This part lines up two DN320 vacuum flanges, sets the gap between them and carries their seal; 1,000 are needed a year. Measured from the common axis and the mid-plane of the joint, each flange has a recess 318 mm in diameter and 4.5 mm deep, a flat face that must stop 2.75 to 2.8 mm from the mid-plane, and a pipe bore of 312 mm that must stay clear. The seal is a rubber O-ring, 320 mm inside and 7 mm thick when free, to be held 1 to 5% stretched and squeezed 15 to 25% between the faces; the pipes must line up within 0.5 mm, up to 39 kN may press on the part, and it meets vacuum, air, nitrogen and argon at up to 150 °C.

The section is a T on its side: a thin band whose ends centre the flanges, and a rib that is both stop and seal seat. I turn it from stainless 304 on the end of a tube and part it off, which avoids a weld and the waste of a plate blank.

The lips are 317.7 mm across, for 0.3 mm of play, and 3.2 mm high, so they never reach the recess floor. Their 0.5 mm chamfers lead them in. A 2 mm wall leaves a 313.7 mm bore.

The rib is 5.55 mm thick, held to ± 0.05. Under 39 kN its faces bear at about 10 MPa. Its hollow edge has a 325 mm root, which stretches the O-ring 1.6% and thins it to 6.95 mm, so the squeeze is 20%. The hollow is 0.7 mm deep to keep the cord on. Its 3.6 mm radius is just over half the cord, so rubber bears at the root. The rims are rounded to 0.4 mm to spare the cord.

CAD program (CadQuery, mm):

```python
"""Inner ring. A band with two centering lips, and a rib that is both flange stop and O-ring seat."""

import math

import cadquery as cq

RECESS_D = 318  # ISO 1609 DN320 flange, ISO-K or ISO-F
LIP_D = RECESS_D - 0.3
LIP_WALL = 2
BORE_D = LIP_D - 2 * LIP_WALL
WIDTH = 12
WEB = 5.6  # ISO 320: the most that lies between the closed flange faces
WEB_TOL = 0.05  # each way, on the rib's thickness
RIB_T = WEB - WEB_TOL  # the stop: 5.6 +0/-0.1 squeezes the fitted cord by 20%
LEAD_IN = 0.5  # chamfer that guides a lip into its recess
EDGE_BREAK = 0.2
ROOT_R = 0.2  # between lip and rib, under the edge break of the recess
SEAT_D = 325  # root of the inner ring's hollow, stretches the O-ring by 1.6%
SEAT_R = 3.6  # just over half the cord, so that no gas is trapped at the root
SEAT_DEPTH = 0.7
RIM_R = 0.4  # on both rims of the hollow, over which the rubber is drawn
RIB_D = SEAT_D + 2 * SEAT_DEPTH

bore, lip, rib = BORE_D / 2, LIP_D / 2, RIB_D / 2
tip, stop = WIDTH / 2, RIB_T / 2

# each rim's arc touches the rib's outside at rim_z and the hollow at (seat_x, seat_z)
seat_center = SEAT_D / 2 + SEAT_R
rim_z = math.sqrt((SEAT_R + RIM_R) ** 2 - (seat_center - rib + RIM_R) ** 2)
share = SEAT_R / (SEAT_R + RIM_R)
seat_x = seat_center - share * (seat_center - rib + RIM_R)
seat_z = share * rim_z

ring = (
    cq.Workplane("XZ")
    .moveTo(bore, EDGE_BREAK - tip)
    .lineTo(bore + EDGE_BREAK, -tip)
    # rear lip
    .lineTo(lip - LEAD_IN, -tip)
    .lineTo(lip, LEAD_IN - tip)
    .lineTo(lip, -stop - ROOT_R)
    .tangentArcPoint((lip + ROOT_R, -stop), relative=False)
    # rib, with the hollow for the O-ring
    .lineTo(rib - EDGE_BREAK, -stop)
    .lineTo(rib, EDGE_BREAK - stop)
    .lineTo(rib, -rim_z)
    .tangentArcPoint((seat_x, -seat_z), relative=False)
    .threePointArc((SEAT_D / 2, 0), (seat_x, seat_z))
    .tangentArcPoint((rib, rim_z), relative=False)
    .lineTo(rib, stop - EDGE_BREAK)
    .lineTo(rib - EDGE_BREAK, stop)
    # front lip
    .lineTo(lip + ROOT_R, stop)
    .tangentArcPoint((lip, stop + ROOT_R), relative=False)
    .lineTo(lip, tip - LEAD_IN)
    .lineTo(lip - LEAD_IN, tip)
    .lineTo(bore + EDGE_BREAK, tip)
    .lineTo(bore, tip - EDGE_BREAK)
    .close()
    .revolve(360, (0, 0, 0), (0, 1, 0))
)

result = ring
```
